Between an encoder's metal base and its main board, this part keeps dust and stray light from a spinning glass disc and holds the lamp above its tracks. Heights count from a shoulder 52 across on the base: a 48.7 spigot rises to 1, with M2.5 threads at radius 22.5 at 60°, 180° and 300°; a sensor board within ±48° and radius 24 lies below 4.1, its screw heads below 5.7; the disc, 33 across, turns between 5.5 and 6.5; an 11-pin header, 2.1 x 14, stands at radius 21.5 at 0°; and the 52 mm main board rests at 13.5. The lamp, a 4.7 can with a 5.4 flange, shines down at radius 14.5 at 0°, its flange resting at 12. It gets up to 100 °C, and 20,000 are needed a year.

Ring, spacers and lamp bracket would be five pieces if made singly; one moulding in black flame-retardant polycarbonate does it all and stops the light.

The ring has a 1.5 mm wall and slips over the base's spigot. Three posts grow from it, stand on the base at height 1 and carry the board at 13.5, so the board's screws clamp solid columns and not the thin ring. Their holes are 2.9 mm at the top and widen downward.

The lamp sits in a bridge 8.4 mm wide and 2 mm thick that runs from wall to wall, so it can't droop as a one-sided arm could. Its underside at 10 leaves 3.5 mm above the disc, and its edge passes the pin header by about 1.7 mm. The lamp's hole tapers from 4.9 to 4.8 mm, close round the 4.7 mm can, to keep the beam on the tracks. Draft of 0.6 to 1.4° lets everything leave the mould along the axis. Above the bridge's ends, only the upper mould half can form the faces of ring and posts from 12 to 13.5; if they closed in by 0.6° toward the top, as a single draft from below would have it, they would be undercut by 0.016 mm. So the mould's halves meet inside the ring at 12, level with the bridge's top: below it the inner faces of ring and posts open downward by 0.6°, and above it they open upward by as much.

The model, in build123d:

```python
"""LED holder. The dust ring round the disc; it carries the main board and, on a bridge, the LED."""

import math
from build123d import *

CLEAR = {2: 2.4, 2.5: 2.9, 3: 3.4, 4: 4.5, 5: 5.5}  # clearance holes
RESIN_DRAFT = 1
ENCODER_D = 52
BASE_H = 17.5
BASE_STEP = 1
POST_R = 22.5
POST_ANGLES = (60, 180, 300)
POST_BOSS_D = 5.6
TRACK_R = 14.5
HOLDER_WALL = 1.5
MAIN_BOARD_AT = 30
LED_AT = 29
LED_ARM_W = 8.4
LED_ARM_T = 2
LED_D = 4.7
LED_FLANGE_T = 0.5
HOLDER_H, LED_ARM_TOP, HOLDER_DRAFT = MAIN_BOARD_AT - BASE_H + BASE_STEP, LED_AT - LED_FLANGE_T - BASE_H + BASE_STEP, 0.6


def polar(r, degrees):
    return r * math.cos(math.radians(degrees)), r * math.sin(math.radians(degrees))


def lean(height, degrees):
    return height * math.tan(math.radians(degrees))


def outline(*corners, plane=Plane.XY):
    """A face through corners (x, y), or (x, y, radius) where one is rounded."""
    with BuildSketch(plane) as sketch:
        with BuildLine():
            Polyline(*[c[:2] for c in corners], close=True)
        make_face()
        for x, y, radius in (c for c in corners if len(c) > 2):
            fillet(sketch.vertices().sort_by_distance((x, y, 0))[0], radius)
    return sketch.sketch


def half_section(*corners):
    """Corners (radius, z) of a round piece."""
    return outline(*corners, plane=Plane.XZ)


def drafted(sketch, amount, degrees):
    """A level sketch extruded along z, with sides that lean in by that angle (out, if it is negative)."""
    foot = Plane((0, 0, sketch.vertices()[0].Z), z_dir=(0, 0, math.copysign(1, amount)))
    prisms = [Solid.extrude(face, (0, 0, amount)) for face in sketch.faces()]
    return [prism.draft(prism.faces().filter_by(Plane.XY, reverse=True), foot, degrees) for prism in prisms]


def board_screws():
    return [polar(POST_R, angle) for angle in POST_ANGLES]


r, height, arm, slope = ENCODER_D / 2, HOLDER_H, LED_ARM_TOP, lean(HOLDER_H, HOLDER_DRAFT)
with BuildPart() as holder:
    # inside the ring the mould's halves meet at the bridge's top: from there ring and posts open both ways
    waist = r - HOLDER_WALL - lean(arm, HOLDER_DRAFT)
    revolve(half_section((r - HOLDER_WALL, 0), (r, 0), (r - slope, height), (waist + lean(height - arm, HOLDER_DRAFT), height), (waist, arm)), Axis.Z)
    with BuildSketch(Plane.XY.offset(arm), mode=Mode.PRIVATE) as posts:
        with PolarLocations(POST_R + POST_BOSS_D / 2, len(POST_ANGLES), POST_ANGLES[0]):
            SlotCenterToCenter(POST_BOSS_D, POST_BOSS_D)
        Circle(r - HOLDER_WALL / 2, mode=Mode.INTERSECT)
    for amount in (BASE_STEP - arm, height - arm):
        add(drafted(posts.sketch, amount, HOLDER_DRAFT))
    with BuildSketch(Plane.XY.offset(arm), mode=Mode.PRIVATE) as bracket:
        with Locations((TRACK_R, 0)):
            Rectangle(LED_ARM_W, ENCODER_D)
        Circle(r - HOLDER_WALL / 2, mode=Mode.INTERSECT)
    add(drafted(bracket.sketch, -LED_ARM_T, RESIN_DRAFT))
    with Locations(*[(x, y, BASE_STEP) for x, y in board_screws()]):
        Cone(CLEAR[2.5] / 2 + slope, CLEAR[2.5] / 2, height - BASE_STEP, align=(Align.CENTER, Align.CENTER, Align.MIN), mode=Mode.SUBTRACT)
    with Locations((TRACK_R, 0, arm)):
        Cone(LED_D / 2 + 0.1, LED_D / 2 + 0.05, LED_ARM_T, align=(Align.CENTER, Align.CENTER, Align.MAX), mode=Mode.SUBTRACT)

result = holder.part
```
